- Two of these close the sides of a robot's wrist fork, so 800 a year. One design should serve both sides.
- Datum: the tilt axis on the fork's side face; distances are backward and up.
- The face is a long hexagon: points at 302 and -83 mm, flats 61 mm above and below from 267 to -48, corners rounded by 10 mm.
- M4 threads, 6.5 mm deep, at 258, 175 and 60 mm, each 55 mm above and below, and at -51 mm, 42 mm above and below.
- Under the cover a belt runs between 42 mm pulleys at 0 and at 140 mm on one side, at 0 and 210 mm on the other. They stand 22 mm off the face.
- A 4 mm gauge hole through the fork at -74 mm must be shut.
- A 1 mm gasket is squeezed to 0.8.
- Splash, dust, and knocks against machine doors.

A knock must not push the cover into a running belt, so I chose a cast A356 shell with 4 mm walls over folded sheet. Sand casting suits 800 a year of a shape with eight bosses, and only the rim, the screw seats and the holes need machining.

The outline follows the fork and is symmetrical above and below its centreline. Turned over, the same casting fits the other side. It therefore has to clear both belt layouts.

The roof is 30 mm above the fork's face inside. Toward the rear it steps down to 24 mm, still 2 mm clear of the pulley at 210 mm. Sides and ends lean in, which also gives the casting its draft.

Each M4 screw has a boss with a milled notch, so its head sits about 6 mm above the gasket and the screw can be short. A small post inside presses the gasket over the gauge hole.

CAD program (CadQuery, mm):

```python
"""Wrist cover. The origin is on the tilt axis, 58 mm inside the fork's side face: X runs forward, so the brief's distances backward are negative here, Z runs up, and the cover stands out toward -Y from the face at y = -58."""

import cadquery as cq

CLEAR = {3: 3.4, 4: 4.5, 5: 5.5, 6: 6.6, 8: 9, 10: 11}  # ISO 273, medium
STOCK = 2.5  # machining stock on the castings
GASKET = (1, 0.8, 6)  # of the cast covers: thickness, the gap that it is squeezed into, width


def mirrored(half):
    """An outline that is symmetric about its first coordinate's axis, from one half."""
    return [*half, *[(x, -z) for x, z in half[::-1] if z]]


FORK_Y, FORK_Z = 58, 61
FORK_SIDE = [(-302, 0), (-267, FORK_Z), (48, FORK_Z), (83, 0)]
LID_LIP, LID_TOP, LID_LOW, LID_WALL = 66, 92, 86, 4
LID_CROWN = [(-284, 0), (-260, 41), (10, 41), (34, 0)]
LID_STEP = (-216, -192)
LID_SCREWS = mirrored([(-258, 55), (-175, 55), (-60, 55), (51, 42)])
LID_SEAT = 65
J5_FORK_MARK = (74, 0)  # under the near cover, which closes it


def outline(points):
    return cq.Sketch().polygon([*points, points[0]])


def faceted(*sections):
    """A ruled loft through (distance toward -Y, sketch) pairs."""
    placed = [sketch.moved(cq.Location((0, 0, distance))) for distance, sketch in sections]
    return cq.Workplane("XZ").placeSketch(*placed).loft(ruled=True)


def hexagon(half, inset=0.0, r=10.0):
    """The long hexagon of the fork's side, from the corners of its upper half."""
    (x0, _), (x1, z), (x2, _), (x3, _) = half
    points = mirrored([(x0 + 1.15 * inset, 0), (x1 + 0.58 * inset, z - inset), (x2 - 0.58 * inset, z - inset), (x3 - 1.15 * inset, 0)])
    return outline(points).vertices().fillet(r)


def chevron(x):
    return outline(mirrored([(x, 0), (x + 36, 70), (-320, 70)]))


def lid_shape(wall=0.0):
    rim = FORK_Y - STOCK - bool(wall)
    body = faceted(
        (rim, hexagon(FORK_SIDE, wall, 10 - wall)),
        (LID_LIP - 0.4 * wall, hexagon(FORK_SIDE, wall + 0.4, 10 - wall)),
        (LID_TOP - wall, hexagon(LID_CROWN, 0.45 * wall, 10 - wall)),
    )
    step = faceted(
        (LID_LOW - wall, chevron(LID_STEP[0] + 0.2 * wall)),
        (LID_TOP + 1 - wall, chevron(LID_STEP[1] + 4 + 0.2 * wall)),
    )
    return body.cut(step)


def posts(r, points):
    """Drafted posts from the level of the lid's top to beyond its rim."""
    return (
        cq.Workplane("XZ", origin=(0, -LID_TOP, 0))
        .workplane(invert=True)
        .pushPoints(points)
        .circle(r)
        .extrude(LID_TOP - FORK_Y + STOCK + 1, taper=2)
    )


def wrist_cover_hollow():
    return lid_shape(LID_WALL).cut(posts(12.5, LID_SCREWS)).cut(posts(7, [J5_FORK_MARK]))


# Mills the stock off the seating face
milled = (
    cq.Workplane("XZ", origin=(0, -FORK_Y - GASKET[1], 0))
    .center(-110, 0)
    .rect(420, 140)
    .extrude(-2 * STOCK)
)

notches = (
    cq.Workplane("XZ", origin=(0, -LID_TOP, 0))
    .pushPoints(LID_SCREWS)
    .circle(16 / 2)
    .extrude(-(LID_TOP - LID_SEAT))
)
holes = (
    cq.Workplane("XZ", origin=(0, -FORK_Y, 0))
    .pushPoints(LID_SCREWS)
    .circle(CLEAR[4] / 2)
    .extrude(LID_SEAT - FORK_Y)
)

result = (
    lid_shape()
    .cut(wrist_cover_hollow())
    .cut(milled)
    .cut(notches, clean=False)
    .cut(holes, clean=False)
)
```
